We need the strips that hold up the sheet on an abrasive waterjet bed. They stand on edge at 60 mm pitch and carry 1500 kg/m2, which is 883 N per metre of strip. Each drops into four carrier plates, 4 mm thick, at 275 and 825 mm either side of its middle.

The carriers' top edges are 50 mm below the plane of the sheet. Each has an open slot 3.8 mm wide and 40 deep. The inner two slots are shifted 10 mm to one side of the strip's line, the outer two 10 mm to the other.

The cutting width is 1830 mm, and the tank leaves 2074 mm between its armour plates. The jet slices into the top edge all day, under water and garnet, so operators replace strips by hand. New machines take 2640 a year.

A slat is a consumable, so it should be cheap, light and deep enough to lose material. I use 3 mm S235, 100 mm high and 2060 long: 4.9 kg. Between carriers 550 mm apart the moment is 883 x 0.55^2 / 8 = 33 N m, only 7 MPa when new. With half the height eaten away it is still 27 MPa.

The staggered slots ask for a bow. The strip is rolled to a radius of 15.1 m, which puts it 10 mm to one side at the inner carriers and 10 mm to the other at the outer ones, and 35 mm out of straight overall. Standing on points that aren't in one line, it can't rock in its slots as a straight strip in aligned slots would.

Four notches in the lower edge, 6 wide and 10 deep, drop over the carriers and stop it sliding lengthwise. Outline and notches are laser-cut flat before rolling, then the slat is galvanised; the slots leave room for the zinc.

CAD program (CadQuery, mm):

```python
"""Slat. x runs along it from its middle, y up from its lower edge, which lies 100 mm below the plane of the sheet, and z to the side."""

import math
import cadquery as cq

CARRIER_T = 4
CARRIER_Y = (275, 825)
STAGGER = 10
SLAT_L = 2060
SLAT_H = 100
SLAT_T = 3
SLAT_NOTCH = 10
SLAT_R = (CARRIER_Y[1] ** 2 - CARRIER_Y[0] ** 2) / (4 * STAGGER)
SLAT_CROWN = STAGGER + CARRIER_Y[0] ** 2 / (2 * SLAT_R)
BOTH = (-1, 1)

# rolled to a bow, on which it stands without rocking; z = 0 is the strip's line, halfway between the inner and the outer slots
half = SLAT_L / 2 / SLAT_R
inner, outer = (
    [(r * math.sin(a), SLAT_R - SLAT_CROWN - r * math.cos(a)) for a in (-half, 0, half)]
    for r in (SLAT_R - SLAT_T / 2, SLAT_R + SLAT_T / 2)
)
notches = (
    cq.Workplane("XY")
    .pushPoints([(s * y, SLAT_NOTCH / 2) for s in BOTH for y in CARRIER_Y])
    .box(CARRIER_T + 2, SLAT_NOTCH, 4 * STAGGER)
)
slat = (
    cq.Workplane("XZ")
    .moveTo(*inner[0])
    .threePointArc(inner[1], inner[2])
    .lineTo(*outer[2])
    .threePointArc(outer[1], outer[0])
    .close()
    .extrude(-SLAT_H)
    .cut(notches)
)

result = slat
```
